To lock a folding saw's blade open and shut, a small rocking lever drops into notches that will be cut in the blade's heel to suit it. Its 3 mm pin is the datum, with x rearward and y up: the heel, 1.2 mm thick and 16.5 mm in radius, turns about (-21.9, -14.8), the lever works in a channel 3.3 mm wide whose web has its underside at y = 6.1 and ends at x = -19, a spring pushes up at (14.5, -1) with 17 to 33 N, and the thumb presses the rear down by 15 degrees through a plastic pad 9 mm wide that is moulded on. A jammed blade loads the lock with 9.7 Nm about the heel's centre, which is about 810 N at the lever, no load may lift it out, and 100,000 a year are used wet and dirty.

The load asks for hard steel and the volume for a blanked part: C45 strip of 2.5 mm, hardened to 48 HRC, tumbled and zinc flake coated. It has 0.4 mm a side in the channel. On the pin, 810/(3 x 2.5) = 108 MPa.

The claw's flanks wind about the pin at radii of 13.3 and 16.2 mm, so the blade's force has little leverage to lift it. They close toward the tip by 5 degrees a side. That wedge takes up play and holds while friction exceeds tan 5° = 0.087. Fifteen degrees at a mean radius of 14.75 mm lift the claw by 3.9 mm, enough to leave the heel, into which it reaches by about 3 mm. The notches must be about 4 mm deep, or the claw's tip lands on their floor before the wedge bites.

The throat above the claw is the most stressed place, so its inner corner has a 1.6 mm radius. The rear arm runs inside the pad, and a 3.1 mm hole through it lets the plastic key in. The pin's hole is 3.1 mm too, for free rocking.

CAD program (FreeCAD, mm):

```python
"""Pawl."""

import math
import FreeCAD as App
import Part
from FreeCAD import Vector

PIN_HOLE = 3.1
PAWL = [(-15.9, 6.1, 1.3), (10, 6.1, 20), (23.8, 10.6, 2), (24.8, 0.5, 2), (7.5, 0.5, 2), (3.5, -5, 3.5), (-3.5, -5, 3.5)]
PAWL_T, PAWL_KEY = 2.5, (19.8, 5)
CLAW_R, CLAW_TAPER = (13.3, 16.2), 5  # the flanks wind about the pin and close toward the tip by a self-locking angle
CLAW_RISE, CLAW_DROP = 12, (15.5, 10.5)  # degrees that they reach up and down
CLAW_ROOT, CLAW_TIP = 1.6, 0.5  # radii


def polar(r, angle):
    return Vector(r * math.cos(math.radians(angle)), r * math.sin(math.radians(angle)), 0)


def flank(r, drop, side):
    """Three points of a flank of the claw, from its root to its tip."""
    taper = math.tan(math.radians(CLAW_TAPER))
    return [polar(r - side * r * math.radians(a) * taper, 180 + a) for a in (-CLAW_RISE, drop / 2, drop)]


inner, outer = [flank(r, drop, side) for r, drop, side in zip(CLAW_R, CLAW_DROP, (-1, 1))]
body = [(Vector(x, y, 0), radius) for x, y, radius in PAWL]

outline = Part.Wire([
    Part.Arc(*inner).toShape(),
    Part.LineSegment(inner[2], outer[2]).toShape(),
    Part.Arc(*outer).toShape(),
    *Part.makePolygon([outer[0], *[point for point, _ in body], inner[0]]).Edges,
])
pawl = Part.Face(outline).extrude(Vector(0, 0, PAWL_T))
pawl.translate(Vector(0, 0, -PAWL_T / 2))

corners = [(inner[2], CLAW_TIP), (outer[2], CLAW_TIP), *body, (inner[0], CLAW_ROOT)]
for point, radius in corners:
    edge = min(pawl.Edges, key=lambda e: e.CenterOfMass.distanceToPoint(point))
    pawl = pawl.makeFillet(radius, [edge])

holes = [
    Part.makeCylinder(PIN_HOLE / 2, PAWL_T + 2, Vector(x, y, -PAWL_T / 2 - 1))
    for x, y in [(0, 0), PAWL_KEY]
]
result = pawl.cut(holes)
Part.show(result)
```
